The rotating end cover of a drone motor joins the magnet ring, the shaft and the propeller. Heights count from the propeller's seat, down negative.

- Steel magnet ring: 84 mm outside, 81 mm bore, top edge at -6. It must run true and not come loose. A gap of 2 mm under it lets the cooling air pass.
- Shaft: 12.03 mm where it is pressed in, with a 16 mm head that rests on the propeller's seat. A 15 mm spacer ends at -8 and bears on this part from below.
- Propeller hub: four M4 screws on a 27 mm circle. It is a bar 94 mm long, 40 mm wide in the middle and 26 mm at its ends, and its length runs midway between the screws.
- Standing windings below: 73 mm across up to -9.5; their 76 mm steel core ends at -12.

It carries 150 N of lift and 5.5 N m at up to 4500 rpm. The windings need cooling air, and the air carries spray mist. Two thousand a year are needed.

Ring, shaft and propeller must share one axis at 4500 rpm, so the part is turned from 6061-T6, then drilled and tapped in a jig. A casting would need the same seats machined afterwards.

A 5 mm long spigot of 81.06 mm goes into the ring's 81 mm bore. That is a 0.06 mm press, backed by retaining compound, and the shoulder above it sits on the ring's edge. The spigot is hollowed to 76 mm, so it passes round the 73 mm windings and ends 1 mm above their core.

The middle is 8 mm thick. That gives the shaft its press length and the M4 screws their thread. Lift pulls the bell up against the shaft's head, so the press fit need not hold it. At 5.5 N m each hub screw position carries about 100 N sideways.

Ten 12 mm holes on a 58 mm circle are there for the air and leave webs of about 6 mm. The hub, which lies along x, all but covers four of them, with a gap of about 1 mm above. The other six stay open, about 680 mm² in all. The air also has to pass the 2 mm gap under the magnet ring, about 510 mm². The two openings lie in series, so both hold it back: √((1/510² + 1/1130²) / (1/510² + 1/680²)) = 0.88, or about 12% less air than with all ten holes open. Whether that still cools the windings is not shown; their temperature must be measured in a loaded hover. The top slopes down towards the rim, where less depth is needed.

The part in CadQuery (millimetres):

```python
"""Bell. The magnet ring is pressed on its spigot with retaining compound; bell, ring and shaft are then balanced as one.
The propeller's seat is at z = 43."""

import math
import cadquery as cq


def sin(angle):
    return math.sin(math.radians(angle))


def cos(angle):
    return math.cos(math.radians(angle))


def polar(radius, angle, across=0):
    return radius * cos(angle) - across * sin(angle), radius * sin(angle) + across * cos(angle)


def circle_of(radius, count, start=0):
    return [polar(radius, start + 360 * k / count) for k in range(count)]


MOTOR_D = 84
RING_TOP = 37
RING_BORE = 81
STATOR_D = 76
STATOR_Z = 13
STATOR_H = 18
BEARING_BORE = 12
BASE_TOP = STATOR_Z + STATOR_H
BELL_Z, BELL_TOP, BELL_VENTS, BELL_VENT_D = 35, 43, circle_of(29, 10, 18), 12
SPIGOT_Z, SPIGOT_D = BASE_TOP + 1, RING_BORE + 0.06
BELL_OUT = [(RING_BORE - 0.6, SPIGOT_Z), (SPIGOT_D, SPIGOT_Z + 0.5), (SPIGOT_D, RING_TOP), (MOTOR_D, RING_TOP), (MOTOR_D, RING_TOP + 1), (MOTOR_D - 6, BELL_TOP - 2), (40, BELL_TOP)]
BELL_IN = [(STATOR_D, SPIGOT_Z), (STATOR_D, BELL_Z), (BEARING_BORE, BELL_Z), (BEARING_BORE, BELL_TOP - 0.5), (BEARING_BORE + 1, BELL_TOP)]
HUB_SCREWS = circle_of(13.5, 4, 45)


def half_section(outside, inside):
    """The half section of a round piece about z, from rows of (diameter, height)."""
    points = [(d / 2, z) for d, z in [*outside, *reversed(inside)]]
    return cq.Workplane("XZ").polyline(points).close()


bell = (
    half_section(BELL_OUT, BELL_IN)
    .revolve(360, (0, 0, 0), (0, 1, 0))
    .copyWorkplane(cq.Workplane("XY", origin=(0, 0, BELL_TOP)))
    .pushPoints(BELL_VENTS)
    .hole(BELL_VENT_D)
    .pushPoints(HUB_SCREWS)
    .hole(4)
)

result = bell
```
